- Main deck of a small multirotor; 100 a year.
- Datum: body centre, nose toward −y, mm.
- Nine M3 posts below, spigots 4.15 × 1.5: (±29,−12), (±12,29), (±7,48), (±8,96), (0,−46). A second plate lies 24 below.
- Arms pivot on the first four. Their 10 mm wire nozzles, open at (±20.5,±20.5), swing rearward 132° in front, 45° behind.
- Rear arms' 3 mm pins, open at (±35.4,35.4), swing too; this plate stops them.
- Saddles 12 × 26 slide through at (±53.7,53.7), long side across the diagonal; springs push the deck up with 41 N each.
- Brace tab 3 × 6 at (0,48).
- M3 nuts: (±21,71), (±21,99), (±21,−96), (±21,−58), (±24,−39), (±31,78).
- Other screws: 2.9 tapping at (±33.6,−54.1), (±43.5,−64); M3 at (±30,−77), (0,−102), (0,−80); 2.2 tapping at (±44.5,44.5), (±62.9,62.9), (±40,−78), (0,−112) and, two each, in the canopy lugs at the edge, y −44 and 24.
- Canopy inside, level with the deck's top face: an oval, x ±78.5, y −128.8 to 110.9, its tail corners cut straight from (±70.6,69.5) to (±37.5,110.9).
- Plug 16 × 8 passes at (0,83), lead at (0,64.5), radio lead at (20,−83).
- Drivers above (±51,0) need air.
- Lift: 14 N, 303 from each pivot.

The deck is mostly a pattern of holes and slots, so I rout and drill it from flat sheet. Phenolic laminate, 2 mm thick, is light, insulates the boards and does not disturb a compass.

If a pivot post takes an arm's whole moment, each plate sees 14 × 303 / 24 = 177 N. The spigot carries that in a 4.2 mm hole, at about 28 MPa over its 1.5 mm length, so the screws take no shear.

The nozzle slots are 10.8 mm wide, which leaves 0.4 mm a side. The stop slots are 3.6 mm wide, and their ends lie 0.04 mm beyond the pin at either end of its swing, so they set the rear arms' open and folded positions. The saddles' openings leave 0.3 mm all round.

The outline runs about 0.5 mm inside the canopy's wall along the sides, but its corners at (±69.9,70) clear the wall by only 0.2 mm, which is too little for a thin shell. Those corners must come in to x = ±69 before the plate is made, which leaves 0.9 mm. One 26 × 34 mm window passes both the plug and the lead, and two 14 × 28 mm vents lie under the drivers.

The model, in CadQuery:

```python
"""Upper plate. Its underside is at z = 0, which is 12 mm above the body's centre."""

import math
import cadquery as cq

ARMS = {"front left": (-45, 1), "rear left": (45, 1), "rear right": (135, -1), "front right": (225, -1)}  # bearing, hand
FRONT_FOLD, REAR_FOLD = 132.15, 45  # a front pod then lies against the rear tube
PIVOT_AT, PIVOT_OFFSET = 29, 12  # along the arm, and beside it
PLATE_T = 2
SPACER_POSTS = [(0, -46), (8, 96), (-8, 96)]
PIN_AT = 50
PIN_D = 3
PIN_PLAY = 0.3
NOZZLE_D = 10
NOZZLE_PLAY = 0.4
M2_CLEAR = 2.4
M3_CLEAR = 3.4
CLINCH_HOLE = 4.2
CLEAR_29 = 3.1
FRONT_CLIP_AT = 71
FRONT_CLIP_ROOT = -11.5
FRONT_CLIP_BACK = -17.5
FRONT_CLIP_SCREWS = [(x, (FRONT_CLIP_ROOT + FRONT_CLIP_BACK) / 2) for x in (-9, 5)]
REAR_CLIP_AT = 76
SADDLE_L = 12
SADDLE_W = 26
CLIP_PLAY = 0.3
GUIDE_EARS = 13
BRACE_Y = 48
BRACE_POST_X = 7
BRACE_W = 6
BRACE_TAB = 3
BRACE_TAB_ROOM = 1.1
CANOPY_HALF, CANOPY_HIGH, CANOPY_NOSE, CANOPY_WALL = 80, 59, 130, 1
CANOPY_CREST, CANOPY_FLANK = 25, 160  # where it is highest; half-axis of its plan toward the tail
CANOPY_BLUNT = 2.6  # exponent of its ridge toward the nose; 2 is an ellipse
CANOPY_SINK = 5  # its sections' centres lie this far under the rim, for draft
TAIL, TAIL_HALF, CORNER, CORNER_HALF = 112, 38, 72, 70
CHIN_SCREWS = [(40, -78), (-40, -78), (0, -112)]
LUG_STATIONS = (-44, 24)
STUD_Z = 7
LUG_FEET = [(-7, y) for y in (-3.3, 3.3)]
TRAY_LEGS = [(x * s, y) for x, y in ((24, -39), (31, 78)) for s in (1, -1)]
POWER_Y = 80
POWER_HOLES = [(x, y) for x in (-21, 21) for y in (-9, 19)]
WINDOW = (72, 26, 34)  # y, width, length: in both plates, for the arming key and the payload lead
CONTROL_Y = -77
CONTROL_HOLES = [(x, y) for x in (-21, 21) for y in (-19, 19)]
RADIO_SOCKET = (20, -6)
RADIO_HOLE = 10
COMPASS_Y = -77
COMPASS_HOLES = [(-30, 0), (30, 0)]
RADIO_Y, RADIO_SCREWS = -91, [(0, -11), (0, 11)]


def spot(bearing, x, y, origin=(0, 0)):
    """The point x along a bearing from the origin, and y to its left."""
    c, s = math.cos(math.radians(bearing)), math.sin(math.radians(bearing))
    return origin[0] + x * c - y * s, origin[1] + x * s + y * c


def pivot(arm):
    bearing, hand = ARMS[arm]
    return spot(bearing, PIVOT_AT, hand * PIVOT_OFFSET)


def fold(arm):
    return ARMS[arm][1] * (FRONT_FOLD if "front" in arm else REAR_FOLD)


FRONT_ARMS, REAR_ARMS = [a for a in ARMS if "front" in a], [a for a in ARMS if "rear" in a]
PLAIN_POSTS, BRACE_POSTS = [pivot(a) for a in ARMS] + SPACER_POSTS, [(s * BRACE_POST_X, BRACE_Y) for s in (1, -1)]
POSTS = PLAIN_POSTS + BRACE_POSTS
CLIP_SCREWS = [spot(ARMS[a][0], FRONT_CLIP_AT + x, ARMS[a][1] * y) for a in FRONT_ARMS for x, y in FRONT_CLIP_SCREWS]
GUIDE_SCREWS = [spot(ARMS[a][0], REAR_CLIP_AT + x, 0) for a in REAR_ARMS for x in (-GUIDE_EARS, GUIDE_EARS)]
POWER_SCREWS = [(x, POWER_Y + y) for x, y in POWER_HOLES]
CONTROL_SCREWS = [(x, CONTROL_Y + y) for x, y in CONTROL_HOLES]
COMPASS_SCREWS = [(x, COMPASS_Y + y) for x, y in COMPASS_HOLES]


def canopy_half(y, inset=0.0):
    """Half-width of the dome at y, at its sections' centre."""
    reach = (CANOPY_NOSE if y < 0 else CANOPY_FLANK) - inset
    return (CANOPY_HALF - inset) * math.sqrt(1 - (y / reach) ** 2)


def stud_half(y):
    """Half-width of the dome at the height of the studs, ahead of its crest."""
    ridge = (CANOPY_CREST - y) / (CANOPY_NOSE + CANOPY_CREST)
    top = (CANOPY_HIGH + CANOPY_SINK) * (1 - ridge**CANOPY_BLUNT) ** (1 / CANOPY_BLUNT)
    return canopy_half(y) * math.sqrt(1 - ((STUD_Z + CANOPY_SINK) / top) ** 2)


def lug_places():
    """Where the canopy's four studs stand, and the bearing out of the wall in plan."""
    places = []
    for y in LUG_STATIONS:
        x = round(stud_half(y), 2)
        slope = (stud_half(y + 0.01) - stud_half(y - 0.01)) / 0.02
        bearing = round(math.degrees(math.atan(-slope)))
        places += [((x, y), bearing), ((-x, y), 180 - bearing)]
    return places


def arc_slot(arm, along, width, beyond):
    """The arc in which a point of an arm's axis runs as the arm folds, longer by so much at each end."""
    (bearing, hand), radius = ARMS[arm], math.hypot(along - PIVOT_AT, PIVOT_OFFSET)
    more = hand * math.degrees(beyond / radius)
    start = bearing - hand * math.degrees(math.atan2(PIVOT_OFFSET, along - PIVOT_AT)) - more
    end = start + fold(arm) + 2 * more
    middle = (start + end) / 2
    center, r = pivot(arm), width / 2
    return (
        cq.Workplane("XY")
        .moveTo(*spot(start, radius + r, 0, center))
        .threePointArc(spot(middle, radius + r, 0, center), spot(end, radius + r, 0, center))
        .threePointArc(spot(end, radius, hand * r, center), spot(end, radius - r, 0, center))
        .threePointArc(spot(middle, radius - r, 0, center), spot(start, radius - r, 0, center))
        .threePointArc(spot(start, radius, -hand * r, center), spot(start, radius + r, 0, center))
        .close()
        .extrude(PLATE_T)
    )


def stop_slot(arm):
    """Its ends stop a rear arm's pin."""
    return arc_slot(arm, PIN_AT, PIN_D + 2 * PIN_PLAY, 0.04 - PIN_PLAY)


def rounded_window(width, length, radius):
    return cq.Workplane("XY").rect(width, length).extrude(PLATE_T).edges("|Z").fillet(radius)


inset = CANOPY_WALL + 1
slant = math.atan2(TAIL - CORNER, CORNER_HALF - TAIL_HALF)
tail = (TAIL_HALF - inset * math.tan(slant / 2), TAIL - inset)
side = [(round(canopy_half(y, inset), 1), y) for y in (-122, -110, -95, -72, -45, -20, 5, 38, CORNER - 2)]
other_side = [(-x, y) for x, y in reversed(side)]

plate = cq.Workplane("XY").moveTo(*side[0])
for k in range(0, len(side) - 1, 2):
    plate = plate.threePointArc(side[k + 1], side[k + 2])
plate = plate.lineTo(*tail).lineTo(-tail[0], tail[1]).lineTo(*other_side[0])
for k in range(0, len(other_side) - 1, 2):
    plate = plate.threePointArc(other_side[k + 1], other_side[k + 2])
plate = plate.threePointArc((0, inset + 1 - CANOPY_NOSE), side[0]).close().extrude(PLATE_T)

for arm in ARMS:
    plate = plate.cut(arc_slot(arm, PIVOT_AT, NOZZLE_D + 2 * NOZZLE_PLAY, 0))
for arm in REAR_ARMS:
    saddle = rounded_window(SADDLE_L + 2 * CLIP_PLAY, SADDLE_W + 2 * CLIP_PLAY, 1.8)
    plate = plate.cut(stop_slot(arm))
    plate = plate.cut(saddle.translate((REAR_CLIP_AT, 0, 0)).rotate((0, 0, 0), (0, 0, 1), ARMS[arm][0]))
for x in (56, -56):  # vents under the drivers
    plate = plate.cut(rounded_window(14, 28, 6).translate((x, 9, 0)))
plate = plate.cut(rounded_window(*WINDOW[1:], 6).translate((0, WINDOW[0], 0)))
plate = plate.cut(
    rounded_window(BRACE_TAB + BRACE_TAB_ROOM, BRACE_W + BRACE_TAB_ROOM, 1.6).translate((0, BRACE_Y, 0))
)

lugs = [spot(bearing, x, y, place) for place, bearing in lug_places() for x, y in LUG_FEET]
result = (
    plate.copyWorkplane(cq.Workplane("XY", origin=(0, 0, PLATE_T)))
    .pushPoints([(RADIO_SOCKET[0], CONTROL_Y + RADIO_SOCKET[1])])
    .hole(RADIO_HOLE)
    .pushPoints(CLIP_SCREWS)
    .hole(CLEAR_29)
    .pushPoints(COMPASS_SCREWS + [(x, RADIO_Y + y) for x, y in RADIO_SCREWS])
    .hole(M3_CLEAR)
    .pushPoints(POSTS + POWER_SCREWS + CONTROL_SCREWS + TRAY_LEGS)
    .hole(CLINCH_HOLE)
    .pushPoints(GUIDE_SCREWS + CHIN_SCREWS + lugs)
    .hole(M2_CLEAR)
)
```
